Inside a sealed aluminium tube of 140 mm bore, an electronics chassis is fixed to one end cap only. Its free end needs support, and that is this part's job. It also holds the sockets for the leads of the far cap. Each vehicle has two such tubes, so we need 24 a year.

Datum is the tube's axis, y up. The chassis ends in a flat tab with two M5 screws at x = ±16, y = -19. The sockets have M20 x 1.5 threads 11 mm long, and stand on a 90 mm circle at 30 degrees and every 60 from there. One tube uses three of them, the other all six. They carry up to 375 V.

The chassis slides in lengthwise. Fans stir the air, and the tube is tested under vacuum, so air must pass freely. Expect 50 N sideways in a snatch, and 30 K of warming.

A round plate does both jobs. I choose acetal: it insulates round the 375 V sockets, slides on the tube's bore without scratching it, and takes threads well enough for 50 N.

It is 139.2 in diameter, 0.8 under the bore. In 30 K acetal of this size grows about 0.45 mm and the tube 0.1, so it stays free. At 10 mm thick it gives the M20 sockets nearly their full thread, and the two M5 screws nearly two diameters.

All six socket holes are tapped in every disc, so one part serves both tubes; 25 mm of material stays between neighbours. A 24 mm hole just above the middle lets air through, with 7 mm left to the top socket. Unused socket holes help with that too. The disc is laser-cut from sheet, then tapped in a jig.

The model, in build123d:

```python
"""Chassis disc. Carries the chassis' far end in the tube, and the sockets that the far cap's leads are plugged into, within a finger's reach of the mouth."""

from math import cos, radians, sin
from build123d import *

PORT_PCD = 90
PORT_ANGLES, VENT_Y = (30, 90, 150, 210, 270, 330), 20
DISC_D = 139.2
DISC_T = 10
DISC_THREAD = 20
BOTH = (1, -1)
UP = (Align.CENTER, Align.CENTER, Align.MIN)


def polar(r, angle):
    return r * cos(radians(angle)), r * sin(radians(angle))


CHASSIS_HOLES = [(s * 16, -19) for s in BOTH]

with BuildPart() as disc:
    Cylinder(DISC_D / 2, DISC_T, align=UP)
    with Locations(*(polar(PORT_PCD / 2, angle) for angle in PORT_ANGLES)):
        Hole(DISC_THREAD / 2)
    with Locations(*CHASSIS_HOLES):
        Hole(2.5)
    with Locations((0, VENT_Y - 4)):
        Hole(12)  # lets the air through

result = disc.part
```
